Open slots in a cabinet's front uprights collect splashes and show the wiring. This piece closes the stretch between two hinges.

- Slot: mouth 6.5 mm wide, lips 2.2 mm thick, 13.8 mm wide behind the lips, 7.5 mm deep.
- Free length between the hinges: 336 mm.
- The upright's face is 25 mm wide.
- In one of the three places, on the inner side of an upright, two 3 mm leads lie side by side on the slot's floor. Their tops come to 4.3 mm below the face, and they must not be pinched.
- Goes in and comes out by hand, without tools, and stays in when wiped.
- Splashes of salt water and mild acid, 15 to 30 °C.
- Yearly need: 60.

It has to snap in by hand and hold behind the lips, so it must be springy: a black TPE slot cover, extruded by the metre and sawn to 335 mm. That leaves 0.5 mm at each hinge.

The visible part is a flat band 11.5 mm wide and 1 mm thick, which laps 2.5 mm over each side of the mouth and sheds splashes. Two legs, each 1.1 mm thick, stand in the mouth. Below the 2.2 mm lip each has a barb of 0.4 mm and then tapers inwards, so the taper leads it in and the barb holds it. Between the legs it is hollow, which gives them room to bend as the barbs pass.

The legs end 4 mm below the face. The leads begin at 4.3 mm, so the same section covers an empty slot and a wired one.

CAD program (build123d, mm):

```python
"""Middle strip."""

from build123d import *

WIDTH = 610
DEPTH = 560
PROFILE = 25
SLOT = 6.5
LIP = 2.2
FOOT_H, POST_L = 13, 1205
FLOOR_RAIL, BEARER_RAIL, DECK_RAIL, CEILING_RAIL, ROOF_RAIL = LEVELS = (55.5, 367.5, 392.5, 964.5, 1205.5)
RAIL_L, SIDE_RAIL_L = WIDTH - 2 * PROFILE, DEPTH - 2 * PROFILE
STRIP_W, STRIP_T, STRIP_GAP, BARB = 11.5, 1, 0.5, 0.4
CHAMBER_Z = (DECK_RAIL + CEILING_RAIL) / 2
HINGE_SPAN = 386
HINGE_H = 50
HINGE_Z = (CHAMBER_Z - HINGE_SPAN / 2, CHAMBER_Z + HINGE_SPAN / 2)


def outline(points, plane=Plane.XY):
    with BuildSketch(plane) as sketch:
        with BuildLine():
            Polyline(points, close=True)
        make_face()
    return sketch.sketch


STRIP_HALF = [(STRIP_W / 2 - 0.4, STRIP_T), (STRIP_W / 2, 0), (SLOT / 2, 0), (SLOT / 2, -LIP), (SLOT / 2 + BARB, -LIP), (SLOT / 2 - 0.2, -4), (SLOT / 2 - 1.1, -4), (SLOT / 2 - 1.1, 0)]
STRIP_SECTION = [(-x, y) for x, y in STRIP_HALF] + STRIP_HALF[::-1]
POST_RUNS = [(FOOT_H, HINGE_Z[0] - HINGE_H / 2), (HINGE_Z[0] + HINGE_H / 2, HINGE_Z[1] - HINGE_H / 2), (HINGE_Z[1] + HINGE_H / 2, FOOT_H + POST_L)]
STRIP_L = {"post": POST_L, "rail": RAIL_L, "side": SIDE_RAIL_L, **{name: z1 - z0 for name, (z0, z1) in zip(("lower", "middle", "upper"), POST_RUNS)}}
section = STRIP_SECTION
run = STRIP_L["middle"]

with BuildPart() as part:
    extrude(outline(section), run / 2 - STRIP_GAP, both=True)

result = part.part
```
